One of these sits on each end of a servo motor's stator core. It keeps the windings off the iron; the one at the rear also carries a ring-shaped circuit board. Take the core's end face as datum.

- Core: twelve teeth 6 mm wide, the first at 0°, from radius 22.8 to 33.2 mm. Locating holes of 1.6 mm at radius 33.3 mm, at 0°, 90° and 180°.
- Slot liners, 0.25 mm thick, line the slots and stand 2.4 mm out of the core.
- Wire of 0.71 mm is wound tightly round each tooth, over this part. The coils must stay out of the 42 mm bore, where a 41 mm rotor turns.
- Board: underside 8 mm above the datum, with notches 3.4 mm wide, open outward from radius 32.85 mm, at 0°, 90° and 180°.
- The surrounding bore is 68.7 mm.
- Winding at about 140 °C, then potted in epoxy.
- 8,000 a year.

Heat and wire tension rule out the common nylons. PPS-GF40 stays stiff at 140 °C and flows into thin walls, and injection moulding forms all twelve arms at once.

A ring 8 mm high carries the board. From it a saddle runs along each tooth, 6.5 mm wide and 3.4 mm high, with 1 mm corner radii so the wire isn't kinked. Fences 6.5 mm high at the inner ends hold the coils back; they start at radius 21.4 mm, outside the bore.

The lowest 2.4 mm of each saddle is stepped back by the liner's thickness. The liner laps into this step, so a path from wire to core is 2.4 + 0.25 = 2.65 mm long. The saddles are cored from below to 1.2 mm walls, against sink marks.

Three 1.4 mm pegs enter the core's holes. Three tabs, 3 mm wide and 3 mm high, enter the board's notches with 0.2 mm of play.

CAD program (CadQuery, mm):

```python
"""End insulator. A ring with a saddle and a fence on each tooth; three pegs stand in the stack, and three tabs locate the board."""

from math import cos, radians, sin, tan
import cadquery as cq

STATOR_D, STATOR_BORE, TEETH = 74, 42, 12
TOOTH_W, TOOTH_FROM, SLOT_FLOOR_R = 6, 22.8, 33.2
SLOT_GAP, TIP_TO, SLOT_R = 2.6, 21.8, 0.5
INDEX_R = 33.3
PEG_D = 1.4
PEG_L = 2
LINER_T, LINER_LAP = 0.25, 2.4  # 2.65 of creepage from wire to core
INSULATOR_D, INSULATOR_H, SADDLE_T, SADDLE_R, SADDLE_WALL = 68.2, 8, 3.4, 1, 1.2
FENCE_T, FENCE_W, FENCE_H = 1.6, 8.4, 6.5
TAB_R = 33.5
TAB_T = 0.9
TAB_W = 3
TAB_H = 3
COIL_FROM = 23
COIL_TO = SLOT_FLOOR_R - LINER_T


def polar(radius, angle):
    return radius * cos(radians(angle)), radius * sin(radians(angle))


PEG_ANGLES = (0, 90, 180)
PEGS = [polar(INDEX_R, angle) for angle in PEG_ANGLES]
TOOTH_PITCH = 360 / TEETH


def turned(x, y, angle):
    return x * cos(radians(angle)) - y * sin(radians(angle)), x * sin(radians(angle)) + y * cos(radians(angle))


def slot(height):
    """A slot that lies along x, between two straight teeth, with a round floor."""
    side = [(STATOR_BORE / 2 - 1, SLOT_GAP / 2), (TIP_TO, SLOT_GAP / 2), *[turned(x, -TOOTH_W / 2, TOOTH_PITCH / 2) for x in (TOOTH_FROM, STATOR_D / 2)]]
    floor = cq.Workplane().circle(SLOT_FLOOR_R).extrude(height).rotate((0, 0, 0), (0, 0, 1), 180)
    return (
        cq.Workplane()
        .polyline([(x, -y) for x, y in side] + side[::-1])
        .close()
        .extrude(height)
        .intersect(floor)
        .edges("|Z")
        .filter(lambda e: abs(e.Center().y) > SLOT_GAP)
        .fillet(SLOT_R)
    )


def rounded_rect(length, width, radius):
    return cq.Sketch().rect(length, width).vertices().fillet(radius)


def insulator_hollows():
    """In an end insulator's flat face: the laps where the liners stand out of the stack, and the coring of the saddles."""
    length = COIL_TO - COIL_FROM - 2 * SADDLE_WALL
    core = (
        cq.Workplane()
        .placeSketch(rounded_rect(length, TOOTH_W - 2 * SADDLE_WALL, 0.6))
        .extrude(SADDLE_T - SADDLE_WALL, taper=2)
    )
    laps = cq.Workplane().polarArray(0, TOOTH_PITCH / 2, 360, TEETH).eachpoint(slot(LINER_LAP))
    cores = cq.Workplane().polarArray((COIL_FROM + COIL_TO) / 2, 0, 360, TEETH).eachpoint(core)
    return laps, cores


def insulator_arm():
    """The saddle on a tooth along x, and the fence that keeps its coil out of the bore."""
    saddle = (
        cq.Workplane(origin=(COIL_FROM - FENCE_T / 2, 0, 0))
        .box(SLOT_FLOOR_R - COIL_FROM + FENCE_T / 2, TOOTH_W + 2 * LINER_T, SADDLE_T, centered=(False, True, False))
        .edges("|X and >Z")
        .fillet(SADDLE_R)
    )
    fence = (
        cq.Workplane()
        .placeSketch(rounded_rect(FENCE_T, FENCE_W, 0.5))
        .extrude(FENCE_H, taper=1)
        .translate((COIL_FROM - FENCE_T / 2, 0, 0))
    )
    return saddle.union(fence)


lean = INSULATOR_H * tan(radians(0.5))
ring = (
    cq.Workplane("XZ")
    .polyline([(COIL_TO, 0), (INSULATOR_D / 2, 0), (INSULATOR_D / 2 - lean, INSULATOR_H), (COIL_TO + lean, INSULATOR_H)])
    .close()
    .revolve(360, (0, 0, 0), (0, 1, 0))
)
arms = cq.Workplane().polarArray(0, 0, 360, TEETH).eachpoint(insulator_arm())
laps, cores = insulator_hollows()
pegs = cq.Workplane().pushPoints(PEGS).circle(PEG_D / 2).extrude(-PEG_L)
tabs = (
    cq.Workplane(origin=(0, 0, INSULATOR_H))
    .pushPoints([cq.Location((*polar(TAB_R, angle), 0), (0, 0, angle)) for angle in PEG_ANGLES])
    .box(TAB_T, TAB_W, TAB_H, centered=(True, True, False))
)

result = ring.union(arms).cut(laps).cut(cores).union(pegs).union(tabs)
```
